A transformer's oil conservator, a drum that weighs at most 4.3 kN with its oil, rests on two uprights outdoors, whose outer faces are 864 mm apart along the drum. Each stands on a steel arm 110 mm wide and must bring the drum's saddle to 425 mm above it; at top and bottom it takes a welded-in end plate, 365.5 x 105 x 12.7 mm, its two corners at the upright's back cut off by 8 mm, with three M16 bolts 136 mm apart and 84 mm from the upright's outer face. Spanners must reach these bolts from the side that faces the other upright, since the drum is taken off for repair, and the yearly need is 300.

Each post is a channel, laser cut from 4.76 mm S235 and bent twice on the brake, so it has no long weld. Its open side faces the other post. There a spanner reaches all six bolts, with about 400 mm of height between the end plates, and paint reaches every surface. A closed box would hide the bolts.

The channel is 375 mm wide, so the end plates fit between its flanges and the outer bolts' centres lie about 47 mm from them. The flanges are 110 mm deep, which matches the arm and covers the plates' edges. The wide back runs across the drum's axis, the direction in which a round drum would rock.

The weight alone asks for little: half of 4.3 kN on roughly 2,800 mm² is under 1 MPa. The inner bend radius is 6 mm, which the plates' cut corners clear, and the ends are cut square at 425 mm.

The part in OpenSCAD (millimetres):

```openscad
// Post.

$fn = 96;

PLATE_5 = 4.76;
RIM_TOP = 1565;
POST_W = 375;
POST_FLANGE = 110;
POST_BEND = 6;
POST_TOP = 1990;

eps = 0.01;

high = POST_TOP - RIM_TOP;

// Area from y = low to y = top, with its two lower corners rounded.
module trough(width, low, top, radius) {
    hull() {
        for (side = [-1, 1])
            translate([side * (width / 2 - radius), low + radius])
                circle(r = radius);
        translate([-width / 2, top - 1])
            square([width, 1]);
    }
}

linear_extrude(height = high)
    difference() {
        trough(POST_W, 0, POST_FLANGE, POST_BEND + PLATE_5);
        trough(POST_W - 2 * PLATE_5, PLATE_5, POST_FLANGE + eps, POST_BEND);
    }
```
